Inside the base of an indoor delivery robot, two level plates are held apart, and cross shafts between them carry the rocking wheel supports. This post joins the plates and holds one end of a shaft. 4,000 are needed a year.

Datum: the centre of the post's lower end.
- The plates' facing sides are 132 mm apart. Each has a 6.6 mm hole on the post's axis for an M6 screw, which reaches 12 mm into the post below and 11 mm above.
- The 16 mm hardened shaft crosses level, 24 mm up. It must neither turn nor slide once fitted, and must come out for service.
- A bronze flange, 26 mm across, runs against the post 10 mm outboard of its axis.
- A battery tray stands 15.9 mm inboard of the axis.
- A shock puts 750 N upward on the shaft's seat.
- Dry indoor air.

The flange fixes one face at 10 mm from the axis, and a symmetrical post 20 mm thick stays clear of the battery tray. I saw it from 20 × 30 mm bar in 6061-T6, 132 mm long, so only holes remain to be made.

The shaft's bore is reamed to 16.03 mm and has a lead-in at both ends. Across it, the 30 mm width leaves 7 mm of metal on each side. The 750 N shock presses on 16 × 20 mm, which is 2.3 MPa.

An M6 set screw enters from the narrow side at the shaft's height and locks the shaft, yet lets it go for service. The lower M6 thread runs up into the bore, so the tap has no blind end there. It still has 16 mm of metal for the screw's 12 mm. The upper thread is 16 mm deep. The post is anodised with its threads and bore masked.

The part in build123d (millimetres):

```python
"""Pivot post. It ties the two plates together and holds one end of a shaft."""

from build123d import *

BOTTOM_Z0 = 32
BOTTOM_T = 4
COVER_Z0 = 168
BOTTOM_Z1 = BOTTOM_Z0 + BOTTOM_T
POST_L = COVER_Z0 - BOTTOM_Z1
POST_THREAD = 16
PIVOT_Z = 60
BUSH_BORE = 16.03
PIVOT_POST = (20, 30)


def rounded(points):
    """A polygon of (x, y) corners; a third number rounds that corner."""
    with BuildSketch() as outline:
        with BuildLine():
            Polyline([p[:2] for p in points], close=True)
        make_face()
        for x, y, radius in (p for p in points if len(p) == 3):
            fillet(outline.vertices().sort_by_distance((x, y, 0))[0], radius)
    face = outline.sketch.face()
    return face if face.normal_at().Z > 0 else -face


def rod(d, start, end):
    """A cylinder from one point to another."""
    way = Vector(end) - Vector(start)
    return Solid.make_cylinder(d / 2, way.length, Plane(start, z_dir=way))


def drills(holes):
    return [rod(d, at, Vector(at) + Vector(way) * depth) for at, way, d, depth, tapped in holes]


def turned(profile):
    """A round piece from its half section of (radius, z)."""
    with BuildPart() as piece:
        with BuildSketch(Plane.XZ):
            add(rounded(profile))
        revolve(axis=Axis.Z)
    return piece.part


def pivot_post_holes():
    """For the screws at both ends and for the set screw: mouth, direction, diameter as finished, depth, tapped or not."""
    rise = PIVOT_Z - BOTTOM_Z1
    return [((0, 0, 0), (0, 0, 1), 6, rise, True), ((0, 0, POST_L), (0, 0, -1), 6, POST_THREAD, True), ((0, -PIVOT_POST[1] / 2, rise), (0, 1, 0), 6, PIVOT_POST[1] / 2, True)]


def blind_thread(d, core, deep):
    """A tapped hole from z = 0 upward; its tap drill goes 4 deeper."""
    return turned([(0, 0), (d / 2, 0), (d / 2, deep), (core / 2, deep), (core / 2, deep + 4), (0, deep + 4 + 0.18 * core)])


def cross_bore(d, width):
    """A bore along x, with a lead-in at both ends."""
    half = [(d / 2, width / 2 - 0.5), (d / 2 + 0.5, width / 2), (0, width / 2)]
    return turned(half + [(r, -z) for r, z in reversed(half)]).rotate(Axis.Y, 90)


with BuildPart() as post:
    with BuildSketch():
        Rectangle(*PIVOT_POST)
    extrude(amount=POST_L)
    add(drills(pivot_post_holes()), mode=Mode.SUBTRACT)
    add(Pos(0, 0, POST_L) * Rot(180, 0, 0) * blind_thread(6, 5, POST_THREAD), mode=Mode.SUBTRACT)
    add(Pos(0, 0, PIVOT_Z - BOTTOM_Z1) * cross_bore(BUSH_BORE, PIVOT_POST[0]), mode=Mode.SUBTRACT)

result = post.part
```
